Two links push and pull a tilting breaker module; each hangs on a stud at the side of a sliding frame. Design that stud.

Measure outward from the frame plate's outer face. The plate is 2.5 mm thick with an 8 mm hole. Inside it lies a 2.5 mm ear with a 5.3 mm hole, then a 0.5 mm spring washer and an M5 x 8 screw, put in from the inside, which clamps ear, plate and stud together. The link is 2.5 mm thick with a 10 mm hole, and must stay free to swing by a degree or so. On one side of the unit a fixed wall stands 5 mm out from the plate.

A hand can pull 200 N, and all of it may come on one link. The joint is greased and works indoors. There are two per unit, so 6,000 a year.

Everything here is concentric round an M5 thread, so the stud is turned and tapped from free-cutting steel bar and zinc plated.

The 5 mm to the wall sets the length. A journal 3 mm long gives the 2.5 mm link half a millimetre of play, and a head 1.5 mm thick ends at 4.5, clearing the wall by 0.5. The head is 13 mm across, to hold the link's 10 mm hole. The journal is 9.8 mm.

A 7.8 mm spigot enters the plate's hole, so the pull goes into the plate and not into the screw: 200 / (7.8 x 2.2) = 12 MPa of bearing. The spigot is 2.2 mm long, 0.3 short of the plate's thickness. It cannot touch the ear, and the screw clamps the plate against the shoulder. The screw finds 4.7 mm of thread.

CAD program (OpenSCAD, mm):

```openscad
// Link stud. Its spigot carries the link's load into the outer plate

$fn = 96;

LINK = 2.5;
SHOULDER = 3;
STUD = 7.9;
LINK_STUD = 9.8;

// A turned piece along z: each step is [diameter, where it ends].
module stepped(start, steps, bore = 0) {
    last = len(steps) - 1;
    rotate_extrude()
        polygon([
            [bore / 2, start],
            for (i = [0 : last])
                for (z = [i == 0 ? start : steps[i - 1][1], steps[i][1]])
                    [steps[i][0] / 2, z],
            [bore / 2, steps[last][1]]
        ]);
}

stepped(0.3 - LINK, [[STUD - 0.1, 0], [LINK_STUD, SHOULDER], [13, SHOULDER + 1.5]], bore = 5);
```
